- Connects a gearmotor to the propeller shaft of an underwater thruster, on the dry side. Each vehicle has three; 900 a year.
- Datum: the motor's mounting face; outward is plus.
- Motor shaft: 4 mm across, ends at +10, with a flat 1.5 mm from its axis from +2 on. The motor's boss ends at +1.5.
- Propeller shaft: 5 mm across, starts at +11. A 2 mm cross pin, 10 mm long, sits at +14.5. The shaft has its own bearings.
- Room: a 10.8 mm bore; a retaining clip on the shaft at +19.4.
- Torque 0.045 N m, peak 0.052, both ways, at 3300 rpm.
- No end thrust may reach the motor, and small misalignment must not load the bearings.
- The propeller shaft is pushed in blind, after the motor is in place.

The coupling must pass torque and nothing else. It is turned from brass, which cuts cleanly and runs well against the steel pin.

It is 10 mm across, 0.4 mm clear of the housing all round, and runs from +2.5 to +17.5. One end is reamed to 4.03 mm for the motor shaft. An M3 set screw bears on the flat; a 3 mm screw ends 0.5 mm below the surface and holds by about five turns.

The other end is bored to 5.3 mm, so it never touches the propeller shaft. A slot 2.2 mm wide and 4.7 mm deep drives the cross pin. Behind both pin and shaft end 0.7 mm stays free, so end thrust has no path to the gears. At peak torque each side of the pin carries only about 7 N.

The slot's mouth is bevelled to 3.4 mm, which catches the pin within about 20 degrees of the slot. At other angles the pin lands on the coupling's flat end, so the shaft is pushed in lightly and turned until the pin drops in.

The model, in FreeCAD:

```python
"""Coupling."""

import FreeCAD as App
import Part
from FreeCAD import Vector

EDGE = 0.3
LEAD_IN = 0.6
MOTOR_SHAFT_D = 4
SHAFT_D = 5
PIN_D = 2
COUPLING_D, COUPLING_END, COUPLING_SET, SLOT_W, SLOT_DEEP = 10, 17.5, 6.5, PIN_D + 0.2, 4.7
COUPLING_START = 2.5
COUPLING_FIT, COUPLING_FREE, COUPLING_STEP = MOTOR_SHAFT_D + 0.03, SHAFT_D + 0.3, 10.3  # it fits the motor's shaft, and touches the propeller's by the pin only


def half_section(points):
    """The face that a turned piece is revolved from, its outline given as (radius, z)."""
    outline = [Vector(r, 0, z) for r, z in points]
    return Part.Face(Part.makePolygon(outline + outline[:1]))


section = half_section([
    (COUPLING_D / 2 - EDGE, COUPLING_START),
    (COUPLING_D / 2, COUPLING_START + EDGE),
    (COUPLING_D / 2, COUPLING_END - EDGE),
    (COUPLING_D / 2 - EDGE, COUPLING_END),
    (COUPLING_FREE / 2 + EDGE, COUPLING_END),
    (COUPLING_FREE / 2, COUPLING_END - EDGE),
    (COUPLING_FREE / 2, COUPLING_STEP),
    (COUPLING_FIT / 2, COUPLING_STEP),
    (COUPLING_FIT / 2, COUPLING_START + EDGE),
    (COUPLING_FIT / 2 + EDGE, COUPLING_START),
])
coupling = section.revolve(Vector(0, 0, 0), Vector(0, 0, 1), 360)

slot = Part.makeBox(2 * COUPLING_D, SLOT_W, SLOT_DEEP, Vector(-COUPLING_D, -SLOT_W / 2, COUPLING_END - SLOT_DEEP))
coupling = coupling.cut(slot)

# the slot's lead-in
reach = SLOT_W / 2 + LEAD_IN
diamond = Part.makePolygon([
    Vector(-COUPLING_D, reach, COUPLING_END),
    Vector(-COUPLING_D, 0, COUPLING_END + reach),
    Vector(-COUPLING_D, -reach, COUPLING_END),
    Vector(-COUPLING_D, 0, COUPLING_END - reach),
    Vector(-COUPLING_D, reach, COUPLING_END),
])
coupling = coupling.cut(Part.Face(diamond).extrude(Vector(2 * COUPLING_D, 0, 0)))

set_screw = Part.makeCylinder(3 / 2, COUPLING_D, Vector(0, 0, COUPLING_SET), Vector(0, 1, 0))
coupling = coupling.cut(set_screw).removeSplitter()

result = coupling
Part.show(result)
```
